Design the lid of the connection box at the back of a robot's base, which must keep the box tight to IP67 and be earthed itself. From the middle of the screw pattern, the cast rim has eight M6 threads at x = ±122 and y = ±136, at x = 0 and y = ±136, and at x = ±122 and y = 0; the opening runs from x = −114 to 110 and y = ±123, a flat rubber gasket 0.8 mm thick when squeezed lies between, and a connector plate stands on the box's end with its outer face at x = −133.8. An M6 earth stud with a sealing ring and a nut belongs on the lid's inner face at x = 60, y = −60; 1,500 lids a year are needed, for an indoor hall with dust and splashes.

A flat lid is enough, because the rim is machined flat and the gasket does the sealing. I cut it by laser from 3 mm DC01 sheet. Between screws up to 68 mm apart it must press the gasket without bowing, and 3 mm is 3.4 times as stiff as 2 mm. With the rim's eight threads alone that would still not be enough for IP67: squeezing the rubber from 1 to 0.8 mm takes about 0.8 N/mm², or 20 N per mm along a rim 25 mm wide, and a strip of lid that wide would bow 20 × 136⁴ / (384 × 210,000 × 56) = 1.5 mm between two screws 136 mm apart, far more than the 0.2 mm of squeeze. So the lid takes eight more M6 screws midway between the others, at x = ±61 and y = ±136 and at x = ±122 and y = ±68; at 68 mm apart the bow falls to a sixteenth, 0.09 mm, and at least 0.1 mm of the squeeze is left midway. I ask the designers of the base and the gasket for the same eight places: M6 threads in the rim, as deep as the others, and 6.6 mm holes in the rubber.

The plate is 270 × 296 mm. Its rear edge lies at x = −134, so it also covers the top edge of the connector plate. The sixteen screw holes are 6.6 mm, and the corners have a 6 mm radius.

The earth stud screws into an M6 thread in the sheet, and its nut clamps from the other side. The thread goes right through, so the stud's ring seals it. The lid is powder-coated against splashes, but the face under the stud is masked, because paint there would break the earth path.

The model, in FreeCAD:

```python
"""Base cover. The origin is on the robot's axis 1, so the middle of the screw pattern lies at x = -510; the underside is z = 0."""

import FreeCAD as App
import Part
from FreeCAD import Vector

CLEAR = {3: 3.4, 4: 4.5, 5: 5.5, 6: 6.6, 8: 9, 10: 11, 12: 13.5, 16: 17.5, 24: 28}

BASE_REAR = -644
COVER_BOND = (-450, -60)
# At most 68 apart, so that the cover doesn't bow off its gasket
BASE_COVER_SCREWS = [(x, y) for x in (-632, -571, -510, -449, -388) for y in (-136, -68, 0, 68, 136) if abs(y) == 136 or x in (-632, -388)]

t = 3
sheet = Part.makeBox(-374 - BASE_REAR, 2 * 148, t, Vector(BASE_REAR, -148, 0))
corners = [e for e in sheet.Edges if e.BoundBox.ZLength > t / 2]
sheet = sheet.makeFillet(6, corners)

holes = [Part.makeCylinder(CLEAR[6] / 2, t + 2, Vector(x, y, -1)) for x, y in BASE_COVER_SCREWS]
# Tapped hole, M6
holes.append(Part.makeCylinder(6 / 2, t + 2, Vector(*COVER_BOND, -1)))

result = sheet.cut(holes)
Part.show(result)
```
